Under a racing drone's frame hang two battery packs. This part carries them. Datum: centre of its lower face, z up, y to the rear.

- Frame: lower face at z = 8, M3 screws on a 42 mm square, put in from below.
- Packs: each 35 x 42 x 75 mm, upright, side by side across x, with a 1.5 mm rubber pad above them. Two 16 mm straps at y = ±8.5 hold them; the packs pull down with 46 N and must not shift fore or aft.
- Capacitors hang to z = 6.05 in the middle of each side.
- Two 4 mm leads rise at (±12.4, 23.5).
- The isolator's power plug, 16 x 8 x 16 mm with one chamfered side and 0.6 mm finger grips, is stowed behind the packs by hand for flight.
- A USB board, 18 x 12 x 1 mm on 1 mm tape, faces forward; its socket opens downward, and it takes plugging forces up and down.
- Ten a year, no tooling; low mass.

Ten a year without tooling, and a shape with a clip and ledges, point to printing; ASA suits outdoor use. It is printed upside down on its four posts, so the face for the rubber pad comes out clean.

The floor is 3.5 mm thick, with two windows to save mass. Each side takes 23 N from the straps; over the 42 mm between posts, with 11.5 N at each strap, 12.5 mm from the nearer post, the 10 mm strip beside a window sees about 7 MPa. Rounded wings, 70 mm across, lead the straps down the packs' sides. Screw heads are countersunk.

Lips fore and aft leave 0.3 mm to each pack. Ribs between the posts stop at 5.7 mm, just under the capacitors.

The plug's chamfered side goes under a fixed hook, then the plug swings in over a springy jaw, 1.2 mm thick at its root, with a 0.6 mm barb. A small rib in the finger grip holds it endways. Ledges above and below the USB board take the plugging force.

CAD program (CadQuery, mm):

```python
"""Battery tray."""

import cadquery as cq

LOW = (True, True, False)
M3_FREE = 3.2
M3_SINK = 6.8
PRINT_PLAY = 0.2  # what a printed hole or gap comes out small
STRAP_T = 1.5
PACK_X = 35
PACK_Y = 42
PACK_H = 75
SKID_T = 1.5
GRIP_T = 1.5
TRAY_FLOOR, TRAY_H, TRAY_CHANNEL, TRAY_POST = 3.5, 8, 34, 9
TRAY_WINDOW, TRAY_WINDOW_X, TRAY_RIB = (22, 26), 14, 5.7
LIP_Y, LIP_T, LIP_W, LIP_H = PACK_Y / 2 + 0.3, 2.5, 32, 15  # the lips take the packs fore and aft on flat faces
CLIP_W, CLIP_WEB, CLIP_JAW, CLIP_BARB = 10, (19, 4), 1.2, 0.6  # holds the isolator in flight
CLIP_PLAY, CLIP_RELIEF, CLIP_NECK = 0.3, 1.2, 2  # the plug goes under the hook aslant, and its heel swings in over the jaw's relief
CLIP_RIB, CLIP_RIB_Z = 5, -9.5
USB_BOARD = (18, 1, 12)
PACK_Z = STRAP_T + SKID_T
GRIP_Z = PACK_Z + PACK_H
TRAY_Z = GRIP_Z + GRIP_T
USB_Z = TRAY_Z - LIP_H / 2 + 1
BODY = 54
POSTS = 42
BODY_R = (BODY - POSTS) / 2
TAPE_T = 1
XT_W = 16
XT_T = 8
GRIP_DENT = (9, 0.6, 4)

web, mouth = LIP_Y + CLIP_WEB[1], LIP_Y + CLIP_WEB[1] + XT_T + 0.1
jaw, face = -XT_W - CLIP_PLAY, -LIP_Y - LIP_T
root, relief, foot = LIP_Y + CLIP_NECK, jaw - CLIP_RELIEF, jaw - CLIP_RELIEF - CLIP_JAW

tray = cq.Workplane("XY").box(BODY, 2 * LIP_Y, TRAY_FLOOR, centered=LOW).edges("|Z").fillet(BODY_R)
posts = cq.Workplane("XY").rarray(POSTS, POSTS, 2, 2).circle(TRAY_POST / 2).extrude(TRAY_H)
rib_y = (LIP_Y + TRAY_CHANNEL / 2) / 2
ribs = (  # ribs from post to post, under the capacitors
    cq.Workplane("XY")
    .pushPoints([(0, -rib_y), (0, rib_y)])
    .box(POSTS, LIP_Y - TRAY_CHANNEL / 2, TRAY_RIB, centered=LOW)
)
wings = (  # the straps run over these rounded wings
    cq.Workplane("XY")
    .box(2 * PACK_X, TRAY_CHANNEL, TRAY_FLOOR, centered=LOW)
    .edges("|Y and >Z")
    .fillet(TRAY_FLOOR - 0.5)
)
windows = (
    cq.Workplane("XY")
    .rarray(2 * TRAY_WINDOW_X, 1, 2, 1)
    .box(*TRAY_WINDOW, TRAY_H, centered=LOW)
    .edges("|Z")
    .fillet(4)
)
tray = tray.union(posts).union(ribs).union(wings).cut(windows)

front_lip = (
    cq.Workplane("YZ")
    .polyline([(-LIP_Y, TRAY_FLOOR), (face, TRAY_FLOOR), (face, -LIP_H), (-LIP_Y - 1, -LIP_H), (-LIP_Y, 1 - LIP_H)])
    .close()
    .extrude(LIP_W / 2, both=True)
)
# ledges above and below the USB board take the plug's push and pull
ledge_t = TAPE_T + USB_BOARD[1]
usb = cq.Workplane("XY", origin=(0, face - ledge_t / 2, USB_Z - TRAY_Z))
ledges = (
    usb.rarray(USB_BOARD[0] - 4, 1, 2, 1)
    .box(4, ledge_t, USB_BOARD[2] + 3)
    .cut(cq.Workplane("XY", origin=(0, face - ledge_t / 2, USB_Z - TRAY_Z)).box(USB_BOARD[0], ledge_t, USB_BOARD[2] + 0.4))
)
rear_lip = (  # rear lip, braced on the rib, and necked at its end to give the jaw its length
    cq.Workplane("YZ")
    .polyline([(LIP_Y, TRAY_RIB), (LIP_Y, foot + 1), (LIP_Y + 1, foot), (root, foot), (root, jaw), (web, jaw + web - root), (web, TRAY_FLOOR)])
    .close()
    .extrude(CLIP_WEB[0] / 2, both=True)
)
# the isolator's clip: a hook over the plug's chamfered side, and a springy jaw with a barb under it
hook = (
    cq.Workplane("YZ")
    .polyline([(web, TRAY_FLOOR), (web, 0), (mouth - 2.4, 0), (mouth, -2.4), (mouth + 1.2, -2.4), (mouth + 1.2, TRAY_FLOOR)])
    .close()
    .extrude(CLIP_W / 2, both=True)
)
spring = (
    cq.Workplane("YZ")
    .polyline([
        (root, relief), (root, foot), (mouth + 1.6, foot), (mouth + 1.6, jaw - 0.3), (mouth + 0.3, jaw + CLIP_BARB),
        (mouth, jaw + CLIP_BARB), (mouth - 0.3, jaw), (mouth - 0.9, jaw), (mouth - 2.6, relief),
    ])
    .close()
    .extrude(CLIP_W / 2, both=True)
)
# this rib sits low in the plug's finger grip, clear of its swing, and holds it endways
grip_rib = cq.Workplane("XY", origin=(0, web, CLIP_RIB_Z)).box(GRIP_DENT[2] - 0.5, 2 * GRIP_DENT[1] - 0.2, CLIP_RIB)
tray = tray.union(front_lip).union(ledges).union(rear_lip).union(hook).union(spring).union(grip_rib)

result = (
    tray.copyWorkplane(cq.Workplane("YX"))
    .rarray(POSTS, POSTS, 2, 2)
    .cskHole(M3_FREE + PRINT_PLAY, M3_SINK, 90)
)
```
